When a fuse blows, a pinned joint in its holder must start to fold at once, even if dirt has stiffened it. A small spring on the joint's pin gives the first push. Datum: the pin's axis.

- Pin: 6 mm.
- The spring sits in a slot 6.35 mm wide in one half of the joint. The slot's roof lies 5 mm above the axis, and one end bears against it.
- The other end pushes on a face of the second half, 13.5 mm in front of the axis and square to the roof.
- Torque before folding: at least 0.15 N·m.
- The joint folds 28°. The spring must still push at the end.
- It stays loaded for years outdoors and works only when a fuse blows.
- 100,000 a year; no fasteners.

The pin and the 5 mm under the roof leave a narrow ring of space, which suits a torsion spring coiled round the pin. It is wound from 1.2 mm stainless spring wire, because it stands loaded in the wet for years.

The coil is 7.2 mm inside, 0.6 mm clear of the pin all round while it is centred, and 9.6 mm outside, 0.2 mm clear of the roof. A little over three turns take up 5.9 mm of the 6.35 mm slot.

The legs bend too, and count as 23 / (3π × 8.4) = 0.3 of a turn. The rate is 185,000 × 1.2⁴ / (64 × 8.4 × 3.4) = 210 N·mm per radian.

The roof and the front face push at right angles to each other, so the coil slides 0.6 mm until it leans on the pin, and the legs give back about 7°. With a free shape 45° from the drawn one, 38° are left, or about 0.14 N·m, which is short of 0.15. Before the spring is made, its free shape must be set 55° from the drawn one. Then 48° are left, and it pushes with 0.18 N·m. After 28° of folding the lean costs about 10°, so 17° are left, or about 0.06 N·m.

Before folding, the wire's bending stress is about 1,160 MPa at the inside of the loaded coil, which needs hard spring wire.

Straight legs, 9 and 14 mm long, reach the roof and the front face. The pin holds the coil, and the spring needs no other fixing.

The part in CadQuery (millimetres):

```python
"""Assist spring, drawn as fitted; free, it is wound 55 degrees less.

The pin's axis is z. The roof lies toward +x, and the front face toward +y.
"""

import cadquery as cq
from math import asin, atan2, degrees, hypot

TOGGLE_X = 21.5
TOGGLE_Z = 18.5
FORK_X = 35
SLIT_Z = 23.5
ASSIST_COIL = (1.2, 4.2, 3, (9, 14), (SLIT_Z - TOGGLE_Z, FORK_X - TOGGLE_X), 90)
COIL_GAP = 0.3


def coil_angles(wire, r, turns, legs, reach, between):
    """How far the first leg splays, and the angle wound."""
    splay = [degrees(asin(h / hypot(r + wire / 2, leg)) - atan2(r + wire / 2, leg)) for leg, h in zip(legs, reach)]
    return splay[0], 360 * turns + between - sum(splay)


def torsion_spring(wire, r, turns, legs, reach, between):
    """Wound about z; the first tip bears toward +x."""
    start, wound = coil_angles(wire, r, turns, legs, reach, between)
    pitch = wire + COIL_GAP
    height = pitch * wound / 360
    first_leg = cq.Edge.makeLine(cq.Vector(r, -legs[0], -height / 2), cq.Vector(r, 0, -height / 2))
    coil = cq.Wire.makeHelix(pitch, height, r, center=cq.Vector(0, 0, -height / 2))
    last_leg = cq.Edge.makeLine(cq.Vector(r, 0, height / 2), cq.Vector(r, legs[1], height / 2)).rotate(
        cq.Vector(0, 0, 0), cq.Vector(0, 0, 1), wound
    )
    path = cq.Wire.assembleEdges([first_leg, *coil.Edges(), last_leg])
    return (
        cq.Workplane("ZX", origin=(r, -legs[0], -height / 2))
        .circle(wire / 2)
        .sweep(path, transition="transformed")
        .rotate((0, 0, 0), (0, 0, 1), start)
    )


result = torsion_spring(*ASSIST_COIL)
```
